The laser bench of a blood analyzer needs a cover that keeps room light out and laser light in.

What it fits:
- The bench plate is 72 mm wide, 150 mm long and 8 mm thick. The tallest optics end 38 mm above its underside.
- One M3 thread in each end face, 18 mm right of centre and 4 mm above the underside.
- Tubes and leads leave through two upright plates that stay on the bench, each 30 mm wide and reaching 43 mm above the underside. One is in the middle of the right side, the other at the front end, 8 mm left of centre. Each is flush with the bench's edge to within 0.3 mm.
- It must lift straight off while tubes and leads stay connected and the laser (635 nm, 5 mW) is lit, for aiming.
- There is no load beyond handling.

One per analyzer, 1,000 a year.

Because the cover must come off a running bench, nothing may pass through it. The tube and lead plates stay behind, and the hood has a slot over each that is open at the bottom.

Each slot is 23 mm wide and 41 mm high. The plates behind overlap it by 3.5 mm at the sides and 2 mm at the top, with a gap of 0.3 mm on the right and 0.6 mm at the front, so only light that glances along a plate has a straight way through there.

The hood is a five-sided box, 52 mm high inside, which leaves 14 mm over the tallest optics for leads. Two screws hold it.

It is 150.6 mm long inside, which leaves 0.3 mm at each end of the bench, as at the sides. If it were exactly as long as the bench, the coat on both ends would take 0.1 mm or more, and it would bind instead of lifting off freely. The room at the end makes the gap at the front plate 0.6 mm, which the overlap still covers.

With the hood off, the lit laser can hurt an eye, and a bare hood wouldn't say so. With 5 mW of visible light, the laser is class 3R. A yellow label on top, stuck on after coating, reads "Caution: class 3R laser radiation when open. Avoid direct eye exposure", to be read before the screws come out.

Steel DC01, 1 mm thick, is laser-cut, folded and powder-coated black. The upright corners aren't welded. They stay open by about 1.4 mm, which saves a process but lets some light through. If the detectors notice it, the corners need black tape.

The part in FreeCAD (millimetres):

```python
"""Optics hood. Its slots are open below, so that it lifts off a bench that is connected and running. A laser warning label goes on its top."""

import FreeCAD as App
import Part
from FreeCAD import Vector

SEAM = 0.3
SKIN = 1
PLATE = 2
BENCH = (72, 150, 8)
HOOD = 52
GLAND_PLATE_X = -8
HOOD_SLOT = (23, 41)
CLEAR = {2: 2.4, 2.5: 2.9, 3: 3.4, 4: 4.5}


def block(width, length, span, radius):
    """A block along Y, centred on the Z axis, with its two long upper edges rounded."""
    box = Part.makeBox(width, length, span[1] - span[0], Vector(-width / 2, -length / 2, span[0]))
    edges = [e for e in box.Edges if e.BoundBox.ZMin > span[1] - 0.01 and e.BoundBox.XLength < 0.01]
    return box.makeFillet(radius, edges)


def bent(room, length):
    """Bent sheet along Y: a top and two sides, with room to each side of the middle."""
    outside = block(2 * (room + SKIN), length, (0, HOOD + SKIN), 2 * SKIN)
    inside = block(2 * room, length, (0, HOOD), SKIN)
    return outside.cut(inside)


def holes(places, d, depth=2 * PLATE):
    """Holes along Y that reach depth to both sides of their places."""
    return [Part.makeCylinder(d / 2, 2 * depth, p - Vector(0, depth, 0), Vector(0, 1, 0)) for p in places]


HOOD_SCREWS = [Vector(18, s * (BENCH[1] / 2 + SEAM + SKIN), BENCH[2] / 2) for s in (-1, 1)]

x, y = BENCH[0] / 2 + SEAM, BENCH[1] / 2 + SEAM  # room for the coat on all four sides
hood = bent(x, 2 * (y - SKIN))
hood = hood.fuse(bent(y, 2 * (x - SKIN)).rotated(Vector(0, 0, 0), Vector(0, 0, 1), 90)).removeSplitter()

slot = block(HOOD_SLOT[0], 2 * PLATE, (-5, HOOD_SLOT[1]), 3)
slots = [
    slot.rotated(Vector(0, 0, 0), Vector(0, 0, 1), 90).translated(Vector(x + SKIN / 2, 0, 0)),
    slot.translated(Vector(GLAND_PLATE_X, -y - SKIN / 2, 0)),
]
for tool in holes(HOOD_SCREWS, CLEAR[3]) + slots:
    hood = hood.cut(tool)

result = hood
Part.show(result)
```
